- Carries the coil of a trip actuator: 1,200 turns of 0.11 mm wire. It also guides the plunger and holds the parts behind it.
- Datum: plunger axis, and the inner face of the steel frame's front leg.
- Frame: a bent strip with legs 17 apart, roof 7.9 above the axis, edges 6.1 either side of it. It is open at both sides and below. The bobbin must not turn in it.
- Plunger: 6 mm, enters from the front and lands on a steel disc, 11 × 2. An 8 × 2 magnet lies between disc and rear leg.
- Below, at 13 to 16 from the datum, the bobbin may rest in a round saddle of 13.7 bore.
- Two terminal pins, 0.64 square and 4.5 long, take the coil's ends and the leads, beside the frame.
- The leads, a twisted pair 1.6 across, go upward. The actuator slides 0.8 at every reset, with room for 1.5, and the soldered joints must not flex.

Flame resistance points to PA6-GF30 V0. Soldering does not: PA6 melts at about 220 °C, below the heat of an iron, so each joint must be made quickly, at the pin's outer end. The bobbin is injection moulded, parted upright through the axis, with a slide to the rear for bore and cup. The fork's lips would lock in the half on the ear's side, so a second slide, drawn upward, forms the fork's slot.

The bore is 6.24 at the front and widens to 6.48 at the cup, as draft for its slide. The tube is 8 outside, so its wall falls from 0.87 to 0.77. Two flanges leave 10.8 for the winding. Behind them a cup of 11.2 bore, 4 deep, takes disc and magnet, which the rear leg closes in. Overall length is 16.8, 0.2 less than the frame's space. A key 8 wide reaches to 0.15 under the frame's roof and stops the bobbin turning.

An ear stands beside the frame, 0.2 clear. Two holes 2 apart take the pins: they are 0.8 round, so the square pins bite with their corners, 2.4 deep. Above them a fork with a 1.4 slot and small lips grips the 1.6 pair. The actuator's slide then bends the free leads above the fork, and the joints below stay still.

CAD program (build123d, mm):

```python
"""Bobbin. The plunger's axis is z, from the inner face of the frame's front leg toward the rear; up is -y.
The ear is first drawn in the coordinates of the whole product, where up is z and the rear is y, then turned into place."""

from math import radians, tan
from build123d import *

PITCH, LENGTH = 30, 130
END = LENGTH / 2
PARTITIONS = (-PITCH / 2, PITCH / 2)
SIDES = (-1, 1)
COVER_TOP = 80.5
PLATEAU = 90.7
DECK = 51.5
DRAFT, WALL = 0.5, 2
LID_IN = -43.7
HOUSING_IN = -33.9
ACTUATOR_X = -30.5
ACTUATOR_Z = 59
PLUNGER_D = 6
ACTUATOR_T = 2
ACTUATOR_W = 12.2
ACTUATOR_TOP = 68.9
COIL_FROM = -16
COIL_TO = 1
DIVERTER_D = 11
DIVERTER_T = 2
MAGNET_T = 2
BOARD_Z = 82
BOARD_T = 1.6
BOARD_TOP = BOARD_Z + BOARD_T
UP = [0, 0, 1]
LEFT = [-1, 0, 0]
RIGHT = [1, 0, 0]
FRONT = [0, -1, 0]
REAR = [0, 1, 0]
PAIR_D = 1.6
QUAD_D = 1.9
LOOM_D = 2.9
PINCH = 0.2
COMB_Z = 46.8
COMB_X = 4.5
LANE = 35.5
PLUG_Z = BOARD_TOP + 1.8
OUTLET_Y, OUTLET_Z, POST_Y, POST_Z, POST_TOP, FORK_GAP = -39.2, 54.5, -28, 64, 68, 0.3
EAR_X, EAR_Y, EAR_Z, EAR_T, EAR_L, EAR_FORK = ACTUATOR_X - ACTUATOR_W / 2 - 1.1, -2, 72.5, 0.9, 4.4, 2.1  # the bobbin's ear, beside the actuator's frame
COIL_PIN_IN = 2.4
COIL_PIN_HOLE = 0.8
COIL_PIN_Z = 65.2
COIL_PIN_PITCH = 2
COIL_PINS = [(EAR_Y + s * COIL_PIN_PITCH / 2, COIL_PIN_Z) for s in SIDES]
COMBS = [(x + s * COMB_X, d) for x, d in zip(PARTITIONS, (PAIR_D, QUAD_D)) for s in SIDES]  # for forks of another piece
FORKS = {  # those of several pieces, of which only "ear" is built here: piece; the bundle's place, way and size; the way the fork opens, the levels of its root and tips, its length, a prong's width
    **{f"comb{n}": ("Trip housing", (x, HOUSING_IN - d / 2, COMB_Z), RIGHT, d, REAR, (LID_IN, HOUSING_IN), 1.2, 1.1) for n, (x, d) in enumerate(COMBS, 1)},
    "outlet": ("Trip housing", (LANE, LID_IN + LOOM_D / 2, OUTLET_Z), UP, LOOM_D, REAR, (LID_IN, OUTLET_Y - FORK_GAP), 4, 1.1),
    "post": ("Deck", (LANE, POST_Y, POST_Z), REAR, LOOM_D, UP, (DECK, POST_TOP), 3, 2),
    **{name: ("Main cover", (x, y, PLUG_Z), FRONT, d, UP, (COVER_TOP, PLATEAU - WALL - FORK_GAP), 3, 2)
       for name, x, y, d in (("left", -LANE, -14, PAIR_D), ("right", LANE, -18, LOOM_D))},
    "ear": ("Bobbin", (EAR_X - PAIR_D / 2, EAR_Y, EAR_Z), UP, PAIR_D, LEFT, (EAR_X, EAR_X - EAR_FORK), EAR_FORK, 1.1)}
ADD = Mode.ADD
CUT = Mode.SUBTRACT
FACING = Plane.XZ  # sketches in (x, z), with depth along -y


def slope(height, angle=DRAFT):
    return height * tan(radians(angle))


def prism(sketch, start, end, plane=Plane.XY, draft=0, mode=ADD):
    """A sketch extruded between two levels of a plane, narrowing toward the end."""
    way = Vector(0, 0, end - start).normalized()
    solids = extrude(sketch, abs(end - start), way, mode=Mode.PRIVATE).solids()
    if draft:
        solids = [s.draft(s.faces() - s.faces().filter_by(Plane.XY), Plane((0, 0, 0), z_dir=way), draft) for s in solids]
    return add([plane.offset(start) * s for s in solids], mode=mode)


def block(us, vs, levels, plane=Plane.XY, draft=0, mode=ADD, r=0):
    with BuildSketch() as s, Locations((sum(us) / 2, sum(vs) / 2)):
        Rectangle(abs(us[1] - us[0]), abs(vs[1] - vs[0]))
        if r:
            fillet(s.vertices(), r)
    return prism(s.sketch, *levels, plane, draft, mode)


def rounds(places, d, levels, plane=Plane.XY, draft=0, mode=ADD):
    with BuildSketch() as s, Locations(*places):
        Circle(d / 2)
    return prism(s.sketch, *levels, plane, draft, mode)


def span(half, middle=0):
    return middle - half, middle + half


def outline(*corners):
    """A face from corners (u, v) or (u, v, radius)."""
    with BuildSketch() as s:
        Polygon(*[c[:2] for c in corners])
        for c in corners:
            if len(c) > 2:
                fillet(s.vertices().sort_by_distance((*c[:2], 0))[0], c[2])
    return s.sketch


def revolved(*corners):
    with BuildPart() as p:
        with BuildSketch(Plane.XZ):
            add(outline(*corners))
        revolve()
    return p.part


def forks(piece):
    """The moulded forks of a piece, into which the leads are pressed."""
    for on, place, way, d, mouth, levels, long, prong in FORKS.values():
        if on == piece:
            plane, slot = Plane(place, x_dir=way, z_dir=mouth), (d - PINCH) / 2
            root, tips = (level * sum(mouth) - plane.origin.dot(plane.z_dir) for level in levels)
            block(span(long / 2), span(slot + prong), (root, tips), plane, DRAFT)
            block(span(long), span(slot + slope(tips)), (tips, -d / 2), plane, DRAFT, CUT)
            block(span(long), span(slot + 0.35), (tips, tips - 0.5), plane, 45, CUT)  # lead-in


r, cup, length = PLUNGER_D / 2 + 0.12, DIVERTER_D / 2 + 0.1, COIL_TO - COIL_FROM - 0.2
floor, key = length - DIVERTER_T - MAGNET_T, ACTUATOR_TOP - ACTUATOR_T - 0.15
with BuildPart() as ear:  # carries the coil's two pins, and grips the leads above them
    block(span(EAR_L / 2, EAR_Y), (COIL_PIN_Z - 1.3, key), (ACTUATOR_X, EAR_X), Plane.YZ)
    block(span(EAR_L / 2, EAR_Y), (COIL_PIN_Z, EAR_Z + EAR_FORK / 2), (EAR_X + EAR_T, EAR_X), Plane.YZ)
    rounds([(ACTUATOR_X, ACTUATOR_Z)], 2 * cup + 1, span(END), FACING, mode=CUT)
    rounds(COIL_PINS, COIL_PIN_HOLE, (EAR_X, EAR_X + COIL_PIN_IN), Plane.YZ, mode=CUT)
    forks("Bobbin")
    rounds([(EAR_X - PAIR_D, EAR_Y + s * PAIR_D / 2) for s in SIDES], 0.5, span(EAR_FORK / 2, EAR_Z))  # lips
with BuildPart() as p:
    add(revolved((r, 0), (5.9, 0), (5.9, 1), (4, 1), (4, floor - 1), (cup + 1.1, floor - 1), (cup + 1.1, length), (cup, length), (cup, floor), (r + 0.12, floor)))
    block(span(4), (ACTUATOR_Z - key, -4.5), (floor - 1, floor))  # keys it in the frame
    add(Rot(90, 0, 0) * Pos(-ACTUATOR_X, -COIL_FROM, -ACTUATOR_Z) * ear.part)

result = p.part
```
